A 1.6 kg servo motor drives a robot's forearm by belt. It needs something to sit on that also lets a fitter set the belt's tension by hand.

Datum: the driven axis, on the rear face of a bulkhead, y left and z up. The motor's axis belongs 59.2 away, 10° above y. Its flange is 60 square with a Ø50 pilot 3 high and four M4 clearance holes on Ø70, square to y and z. It must stand 4 to 6 behind the bulkhead, so that the belt runs true, and needs at least ±1.5 of travel.

The bulkhead has M4 threads at (−22, 30), (19, 30) and (21, −10), and ends at y 33. A cable bundle of Ø12 runs along the driven axis. Everything goes in through an opening from z −21 to 43. The belt pulls with up to 80 N, on top of its tension. Enclosed; 300 a year.

The motor hangs beyond the bulkhead's edge, so it needs a plate that carries it sideways and slides. I choose S235, 5 mm thick. That puts the motor in the middle of the allowed 4 to 6 mm and gives its M4 screws up to 5 mm of thread.

The outline is cut by laser, 120 × 61 mm, so it passes the 64 mm opening. Toward the driven axis it has a hollow of R14, which keeps it clear of the cables even when the plate is moved.

A 50.2 mm hole takes the motor's pilot, with four M4 threads round it. At the bulkhead's threads there are three slots, 4.5 mm wide with 4 mm of travel along y. The belt's line is only 10° off that, so ±2 mm of sliding changes the distance by 2×cos 10° = 1.97 mm. Slots and threads are made on the mill. The plate is pulled over by hand and clamped by its three screws. Zinc plating keeps rust off.

The model, in build123d:

```python
"""Plate for the motor of J4, the forearm's joint. x and y here are the brief's y and z, from the driven axis; z points forward, from the
motor's flange at 0 to the bulkhead's rear face at 5."""

import math
from functools import cache
from typing import NamedTuple
from build123d import *

DRAFT = math.tan(math.radians(1.2))
LEAD_IN = 0.5
PITCH = {3: 0.5, 4: 0.7, 5: 0.8, 6: 1, 8: 1.25, 10: 1.5, 12: 1.75, 16: 2, 32: 1.5}  # M32 is the conduit thread of IEC 60423
CLEAR = {3: 3.4, 4: 4.5, 5: 5.5, 6: 6.6, 8: 9, 10: 11}


class Holes(NamedTuple):
    """Round cuts along an axis, from start to end. kind: drill (through), blind, tap, tap through, ream, sink (flat-bottomed), bore, fit (H7,
    with a lead-in) or face."""
    axis: str
    points: list
    start: float
    end: float
    d: float
    kind: str = "drill"


def polar(r, degrees, centre=(0, 0)):
    return centre[0] + r * math.cos(math.radians(degrees)), centre[1] + r * math.sin(math.radians(degrees))


def circle_of(count, d, first=0, centre=(0, 0)):
    return [polar(d / 2, first + 360 * k / count, centre) for k in range(count)]


class Motor(NamedTuple):
    name: str
    side: float
    flange: float
    pilot: tuple  # diameter, height
    circle: float
    screw: int
    shaft: tuple  # diameter, length, key, thread in its end
    stator: float
    brake: tuple  # diameter, length
    encoder: tuple
    socket: float  # height of the two sockets on its side
    grams: int


SERVO = "AC servo motor {}, 3000 rpm, 200 V, with shaft seal, 24 V brake {} N m and 17-bit absolute encoder"
J4_MOTOR = Motor(SERVO.format("400 W 1.27 N m", 1.3), 60, 7.5, (50, 3), 70, 4, (14, 30, 5, 4), 84, (56, 24), (46, 22), 9, 1600)


def motor_holes(motor, centre=(0, 0), turn=0):
    return circle_of(4, motor.circle, 45 + turn, centre)


J4_SPAN, J4_MOTOR_TURN = 59.23, 10  # the pulleys' distance that the belt gives
J4_MOTOR_AT = polar(J4_SPAN, J4_MOTOR_TURN)
J4_PLATE_T, J5_PLATE_T, SLOT_TRAVEL = 5, 8, 4
J4_PLATE = [(84, -17, 3), (84, 36, 5), (-26, 36, 5), (-26, 21, 5), (1, 2, -14), (17, -17, 3)]  # open toward the leads
J4_PLATE_SCREWS = [(-22, 30), (19, 30), (21, -10)]
J4_PLATE_TAPS = [Holes("z", motor_holes(J4_MOTOR, J4_MOTOR_AT), J4_PLATE_T, 0, 4, "tap through")]


def lift(axis, point, level):
    """A point of a view along the axis, at that level."""
    a, b = point[:2]
    return Vector({"x": (level, a, b), "y": (a, level, b), "z": (a, b, level)}[axis])


def wrap(pegs, inset=0):
    """An outline drawn anticlockwise round pegs (a, b, radius) like a belt; a negative radius is a hollow. For each peg: where the outline
    meets it, its middle, where it leaves."""
    normals = [math.degrees(math.atan2(q[1] - p[1], q[0] - p[0]) - math.acos((p[2] - q[2]) / math.dist(p[:2], q[:2])))
               for p, q in zip(pegs, pegs[1:] + pegs[:1])]
    arcs = []
    for peg, before, after in zip(pegs, normals[-1:] + normals, normals):
        sweep = (after - before) % 360 if peg[2] > 0 else -((before - after) % 360)
        arcs.append([polar(peg[2] - inset, before + sweep * share, peg) for share in (0, 0.5, 1)])
    return arcs


def outline(pegs, axis="z", level=0, inset=0):
    arcs = [[lift(axis, p, level) for p in arc] for arc in wrap(pegs, inset)]
    return Wire([edge for arc, after in zip(arcs, arcs[1:] + arcs[:1]) for edge in (Edge.make_three_point_arc(*arc), Edge.make_line(arc[2], after[0]))])


def view(axis, level):
    """The sketch plane across the axis, at that level."""
    first, second = lift(axis, (1, 0), 0), lift(axis, (0, 1), 0)
    return Plane(lift(axis, (0, 0), level), first, first.cross(second))


def prism(axis, pegs, low, high, parting=None, inset=0, edges=(0, 0)):
    """The outline from low to high along the axis, drafted away from the parting if there is one; edges: the radii at its two ends."""
    with BuildPart() as body:
        if parting is None:
            with BuildSketch(view(axis, low)):
                add(Face(outline(pegs, inset=inset)))
            extrude(amount=high - low, dir=lift(axis, (0, 0), 1))
        else:
            for level in [low, parting, high] if low < parting < high else [low, high]:
                with BuildSketch(view(axis, level)):
                    add(Face(outline(pegs, inset=inset + abs(level - parting) * DRAFT)))
            loft(ruled=True, clean=False)
        for radius, end in zip(edges, (0, -1)):
            if radius:
                fillet(faces().sort_by(getattr(Axis, axis.upper()))[end].edges(), radius)
    return body.solid()


def spun(profile, axis="z", at=(0, 0)):
    """A profile of (radius, level) or (radius, level, corner radius), revolved about the axis."""
    centre, along, outward = lift(axis, at, 0), lift(axis, (0, 0), 1), lift(axis, (0, 1) if axis == "y" else (1, 0), 0)
    with BuildPart() as body:
        with BuildSketch(Plane(centre, outward, outward.cross(along))):
            Polygon(*(corner[:2] for corner in profile), align=None)
            for r, level, radius in (corner for corner in profile if len(corner) > 2):
                fillet(vertices().sort_by_distance((r, level))[0], radius)
        revolve(axis=Axis(centre, along))
    return body.solid()


def core_drill(d):
    return round(d - PITCH[d], 1)


def drilled_depth(holes):
    """How deep the drill goes at its full diameter."""
    depth = abs(holes.end - holes.start)
    return depth + {"tap": 2 * PITCH.get(holes.d, 0), "ream": 1}.get(holes.kind, 0)


def cutters(*patterns):
    """The metal that each pattern of holes takes away."""
    solids = []
    for h in patterns:
        r, depth, way = h.d / 2, abs(h.end - h.start), math.copysign(1, h.end - h.start)
        mouth = [(r + LEAD_IN, -0.6), (r + LEAD_IN, 0), (r, LEAD_IN)] if h.kind.startswith("fit") else [(r, -0.6)]
        if h.kind in ("tap", "ream"):
            pilot = core_drill(h.d) / 2 if h.kind == "tap" else round(r, 1) - 0.1
            floor = [(r, depth), (pilot, depth), (pilot, drilled_depth(h)), (0, drilled_depth(h) + 0.36 * pilot)]
        elif h.kind == "blind":
            floor = [(r, depth), (0, depth + 0.36 * r)]
        else:
            depth += 0.6 * (h.kind == "drill" or "through" in h.kind)
            floor = [(r, depth), (0, depth)]
        solids += [spun([(a, h.start + way * b) for a, b in [(0, -0.6), *mouth, *floor]], h.axis, at) for at in h.points]
    return solids


def cut_holes(*features):
    """Cuts the features of one or more set-ups from the piece being built, one after the other."""
    for feature in features:
        for holes in feature.values() if isinstance(feature, dict) else [feature]:
            add(cutters(holes), mode=Mode.SUBTRACT)


def plate(pegs, thickness, holes=(), d=CLEAR[4], windows=()):
    with BuildPart() as sheet:
        with BuildSketch():
            add(Face(outline(pegs)))
            for window in windows:
                add(Face(outline(window)), mode=Mode.SUBTRACT)
            if holes:
                with Locations(*holes):
                    Circle(d / 2, mode=Mode.SUBTRACT)
        extrude(amount=thickness)
    return sheet.part


def slots(points):
    return [[(x - SLOT_TRAVEL / 2, y, CLEAR[4] / 2), (x + SLOT_TRAVEL / 2, y, CLEAR[4] / 2)] for x, y in points]


@cache
def j4_plate_blank():
    return plate(J4_PLATE, J4_PLATE_T, [J4_MOTOR_AT], J4_MOTOR.pilot[0] + 0.2)


def drilled(blank, *features, slotted=()):
    with BuildPart() as sheet:
        add(blank)
        for slot in slots(slotted):
            add(prism("z", slot, 0, J5_PLATE_T), mode=Mode.SUBTRACT)
        cut_holes(*features)
    return sheet.part


@cache
def make_j4_motor_plate():
    return drilled(j4_plate_blank(), *J4_PLATE_TAPS, slotted=J4_PLATE_SCREWS)


result = make_j4_motor_plate()
```
